- Number needed: 100 a year.
- This is the finished rim round the open equipment bay on top of a mobile robot's base. It closes the gap between the bay and the outer covers.
- Datum: the centre between the drive wheels, with heights above the floor.
- It lies on a flat deck at 340 mm, which has M5 threads at ±152 mm across and ±120 mm lengthwise.
- The outer covers are 3 mm thick and end at 378 mm. They enclose a rounded plan of 500 x 699 mm, from 345 mm behind the datum to 354 mm ahead of it, and lean in by 12 mm between 315 and 378 mm.
- Inside, a plate of 320 x 100 mm at 378 mm and two bars 381 mm long, at ±76 mm, must stay free. So must the deck's own screw heads and devices, which reach 125 mm to each side and 255 mm fore and aft.
- At the rear, a sensor bar 204 mm wide reaches up to 370 mm and looks backward. With its sensors it takes up 281 to 318 mm behind the datum.
- It may rise to 390 mm. It bears no load but hands, dropped tools and the light rear strip of the outer covers, from 332 to 378 mm, which is bonded to its outer wall.

The rim is one continuous trough turned upside down: an outer wall, a crown and an inner wall ending in a screw flange. Vacuum-formed ABS makes it in one piece, with no joints round the bay.

The outer wall follows the covers 1 mm inside them and shares their inward lean, which helps it off the tool. Formed ABS of this size varies by about 0.5 mm a side, on the rim and on the covers; with a gap of 0.2 mm the two could overlap by 0.8 mm, and the covers would not seat. At the bonded rear strip the adhesive fills the gap. The inner wall slopes by 9 mm over 41 mm, about 12°, also to come off the tool. The crown's edges have 10 mm radii, so that the sheet is not drawn thin there. The bay's floor and inner wall have 1.27 times the area of its mouth, so the sheet starts at 4 mm to end at about the 3 mm drawn. It tops out at 383 mm, 5 mm above the outer covers.

At the top the bay measures 370 x 570 mm, about 25 mm clear of the plate at each side. A 260 x 520 mm opening is routed in the floor, leaving a flange for the four 5.5 mm screw holes. A rear notch, 232 mm wide and reaching up to 376 mm, frees the sensors; the crown bridges it.

The model, in CadQuery:

```python
"""Top cover."""

import math
import cadquery as cq

SIDES = (-1, 1)
CLEAR = {3: 3.4, 4: 4.5, 5: 5.5, 6: 6.6, 8: 9, 12: 13}
GRID = 38.1
BASE_REAR, BASE_HEIGHT = -345, 383
PLAN_ARCS = [(555, -73), (34, -38), (410, -24), (30, -9), (1381, 10), (110, 68)]
SKIN = 3
COVER_GAP = 1  # from the covers to the rim; each varies by 0.5 a side
COVER_BOTTOM = 70
COVER_TOP = 378
TAPER_LOW, TUCK_LOW, TAPER_HIGH, TUCK_HIGH = 130, 6, 315, 12
BAY, BAY_OPENING = (370, 570, 110), (260, 520, 50)  # width, length, corner radius
BAY_SCREWS = [(a * 152, b * 120) for a in SIDES for b in SIDES]
DECK_TOP = COVER_TOP - GRID


def polar(radius, angle):
    return cq.Vector(radius * math.cos(math.radians(angle)), radius * math.sin(math.radians(angle)), 0)


def block(x, y, z):
    """A box between two values of each coordinate."""
    return cq.Workplane("XY", origin=(x[0], y[0], z[0])).box(x[1] - x[0], y[1] - y[0], z[1] - z[0], centered=False)


def rounded_rectangle(width, length, radius):
    return cq.Sketch().rect(width, length).vertices().fillet(radius)


def plan_arcs():
    """The base's plan as tangent arcs: centre, radius, and the angles at which the skin faces at its ends."""
    right, point, start = [], cq.Vector(0, BASE_REAR, 0), -90
    for radius, end in PLAN_ARCS:
        centre = point - polar(radius, start)
        right.append((centre, radius, start, end))
        point, start = centre + polar(radius, end), end
    radius = point.x / math.cos(math.radians(start))
    front = (point - polar(radius, start), radius, start, 180 - start)
    rear = (*right[0][:2], -180 - right[0][3], right[0][3])
    left = [(cq.Vector(-c.x, c.y, 0), r, 180 - b, 180 - a) for c, r, a, b in right[:0:-1]]
    return [rear, *right[1:], front, *left]


def plan_wire(inset, z):
    return cq.Wire.assembleEdges(
        [
            cq.Edge.makeThreePointArc(*[c + polar(r - inset, t) + cq.Vector(0, 0, z) for t in (a, (a + b) / 2, b)])
            for c, r, a, b in plan_arcs()
        ]
    )


def tuck(z):
    """How far the skin leans in toward its lower and upper edges."""
    return (
        TUCK_LOW * (max(TAPER_LOW - z, 0) / (TAPER_LOW - COVER_BOTTOM)) ** 2
        + TUCK_HIGH * (max(z - TAPER_HIGH, 0) / (COVER_TOP - TAPER_HIGH)) ** 2
    )


def hull(inset):
    """The smooth body from which all covers are cut, so far inside the outer skin."""
    return cq.Solid.makeLoft([plan_wire(inset + tuck(z), z) for z in range(50, 396, 15)])


def top_cover_body(inset):
    """The rim round the payload bay, so far inside its upper side."""
    width, length, radius = BAY
    floor = DECK_TOP + SKIN - inset
    sections = [
        rounded_rectangle(
            width + 2 * (inset - less), length + 2 * (inset - less), radius + inset - less
        ).moved(cq.Location(cq.Vector(0, 0, z)))
        for z, less in ((floor, 9), (BASE_HEIGHT + 1, 0))
    ]
    bay = cq.Workplane("XY").placeSketch(*sections).loft(ruled=True)
    return (
        cq.Workplane(obj=hull(SKIN + COVER_GAP + inset))
        .intersect(block((-300, 300), (-400, 400), (DECK_TOP - 12, BASE_HEIGHT - inset)))
        .cut(bay)
        .faces(">Z")
        .edges()
        .fillet(10 - inset)
        .faces(cq.selectors.NearestToPointSelector((0, 0, floor)))
        .edges()
        .fillet(8 + inset)
    )


SONAR_NOTCH, SONAR_NOTCH_TOP = [(116, -352), (116, -306)], COVER_TOP - 2

opening = (
    cq.Workplane("XY", origin=(0, 0, DECK_TOP - 1))
    .placeSketch(rounded_rectangle(*BAY_OPENING))
    .extrude(SKIN + 2)
)
screws = (
    cq.Workplane("XY", origin=(0, 0, DECK_TOP))
    .pushPoints(BAY_SCREWS)
    .circle(CLEAR[5] / 2)
    .extrude(SKIN)
)
notch = (
    cq.Workplane("XY")
    .polyline(SONAR_NOTCH + [(-x, y) for x, y in SONAR_NOTCH[::-1]])
    .close()
    .extrude(SONAR_NOTCH_TOP)
    .edges("|Z")
    .fillet(5)
)

result = (
    top_cover_body(0)
    .intersect(block((-300, 300), (-400, 400), (DECK_TOP, BASE_HEIGHT + 1)))
    .cut(top_cover_body(SKIN))
    .cut(opening)
    .cut(screws)
    .cut(notch)
)
```
